Dust box cover, to be opened with one thumb for emptying, at 15 N or less. The user should see through it how full the box is.

Datum: robot's centre at floor level, y forward, z up.
- The box's rim is at z 51.9: x ±64, y −73 to 10, corners R6 in front and R22 behind, wall 1.1 thick.
- On each side wall the box has a catch, 6.6 wide at y −37. Its outer face is at x ±65.0. Its underside starts there at z 44 and slopes down toward the wall, 50° from vertical.
- Ribs of the robot's lid pass above at z 53.3.
- Beside the box there is free room out to x ±88, from y −46 to −8, above a floor at z 42.7. At y −37 a slot for the clips goes through that floor, 9 wide and out to x ±67. The box's latch tabs stand in this room, out to x ±68.8 from y −24.8 to −14.2, and must stay free to be pinched.
- The filter's grip ends at z 51.9, and the cover should hold it down.

Volume: 200,000 a year. It gets rinsed.

Thumb opening decides the shape. At each side an ear reaches out to x 72, 16 mm wide, with a clip hanging from its root. Pushing up under an ear swings the clip outward, and its sloped barb rides off the catch. The barb bites 0.7 mm, and I estimate about 7 N to open it, still to be tested.

Natural polypropylene is clear enough to show the dirt, survives rinsing and lets the clips flex every day. The plate is a flat 1.1 mm, so its top is at z 53.0, 0.3 mm under the lid's ribs, and its underside bears on the filter's grip.

A lip 2.5 mm deep fits inside the box's wall with 0.1 mm of gap, which centres the cover and keeps dust in.

Above each barb there is a small window in the plate. The mould reaches down through it to form the barb, so no slides are needed.

The model, in FreeCAD:

```python
"""Box cover."""

import math
import FreeCAD as App
import Part
from FreeCAD import Vector

DRAFT, RIB_DRAFT = 1, 0.6
WALL = 1.4
RUN = 0.2
RAMP = 50  # from the line of pull, on the catches that a hand pulls open
LEDGE = 53
BOX_W = 128
BOX_FRONT = 10
BOX_REAR = -73
BOX_CORNERS = (6, 22)
BOX_WALL = 1.1
BOX_RIM = LEDGE - BOX_WALL
CLIP_X, CLIP_Y, CLIP_Z, CLIP_W, CLIP_L, CLIP_BITE = 65.2, -37, 44, 7, 3.2, 0.7  # hold the cover on the box
THUMB_X, THUMB_W = 72, 16  # the cover's ears


def lean(high, angle=DRAFT):
    return abs(high) * math.tan(math.radians(angle))


def ramp(wide):
    """How high a catch's ramp is over that width."""
    return lean(wide, 90 - RAMP)


def box_outline(z, more=0):
    """The dust box at its rim."""
    x, front, rear = BOX_W / 2 + more, BOX_FRONT + more, BOX_REAR - more
    r1, r2 = BOX_CORNERS[0] + more, BOX_CORNERS[1] + more
    up = Vector(0, 0, 1)
    return Part.Wire([
        Part.makeLine(Vector(x, rear + r2, z), Vector(x, front - r1, z)),
        Part.makeCircle(r1, Vector(x - r1, front - r1, z), up, 0, 90),
        Part.makeLine(Vector(x - r1, front, z), Vector(-x + r1, front, z)),
        Part.makeCircle(r1, Vector(-x + r1, front - r1, z), up, 90, 180),
        Part.makeLine(Vector(-x, front - r1, z), Vector(-x, rear + r2, z)),
        Part.makeCircle(r2, Vector(-x + r2, rear + r2, z), up, 180, 270),
        Part.makeLine(Vector(-x + r2, rear, z), Vector(x - r2, rear, z)),
        Part.makeCircle(r2, Vector(x - r2, rear + r2, z), up, 270, 360),
    ])


def tapered(more, root, tip, angle=DRAFT):
    """The box outline at height root, narrowing by its draft toward tip."""
    return Part.makeLoft([box_outline(root, more), box_outline(tip, more - lean(tip - root, angle))], True, True)


def at_both_sides(x, y, z, wide, outline, low, high):
    """A catch at each side of the dust box, from its outline about x and z. Its flanks narrow by their draft from high down to low."""
    points = [Vector(x + px, y - wide, z + pz) for px, pz in outline]
    catch = Part.Face(Part.makePolygon(points + points[:1])).extrude(Vector(0, 2 * wide, 0))
    tip = wide / 2
    root = tip + lean(high - low, RIB_DRAFT)
    flanks = [Vector(x - 10, y - tip, low), Vector(x - 10, y + tip, low),
              Vector(x - 10, y + root, high), Vector(x - 10, y - root, high)]
    right = catch.common(Part.Face(Part.makePolygon(flanks + flanks[:1])).extrude(Vector(20, 0, 0)))
    return [right, right.mirror(Vector(0, 0, 0), Vector(1, 0, 0))]


def barb_windows(low, high):
    return [Part.makeBox(1.1, CLIP_W + 0.4, high - low, Vector(x - 0.55, CLIP_Y - CLIP_W / 2 - 0.2, low))
            for x in (CLIP_X - 0.45, -(CLIP_X - 0.45))]


def make_box_cover():
    """A thumb under either ear swings that clip outward and up its ramp, at about 7 N."""
    high, hook = BOX_RIM - CLIP_Z, RUN + CLIP_BITE
    clip = [(0.1, high), (0, 0.1), (-hook, 0.1 - ramp(hook)), (-hook, -0.4 - ramp(hook)), (0, -CLIP_L), (1.1, -CLIP_L), (WALL, high)]
    plate = Part.Face(box_outline(BOX_RIM)).extrude(Vector(0, 0, BOX_WALL))
    ears = Part.makeBox(2 * THUMB_X, THUMB_W, BOX_WALL, Vector(-THUMB_X, CLIP_Y - THUMB_W / 2, BOX_RIM))
    ears = ears.makeFillet(4, [e for e in ears.Edges if e.BoundBox.ZLength > BOX_WALL / 2])
    plate = plate.fuse(ears).removeSplitter()
    lip = tapered(-BOX_WALL - 0.1, BOX_RIM, BOX_RIM - 2.5, 3)
    lip = lip.cut(tapered(-2 * BOX_WALL - 0.2, BOX_RIM - 2.5, BOX_RIM))
    clips = at_both_sides(CLIP_X, CLIP_Y, CLIP_Z, CLIP_W, clip, CLIP_Z - CLIP_L, BOX_RIM)
    cover = plate.multiFuse([lip] + clips).removeSplitter()
    for window in barb_windows(BOX_RIM, LEDGE):
        cover = cover.cut(window)
    return cover.removeSplitter()


result = make_box_cover()
Part.show(result)
```
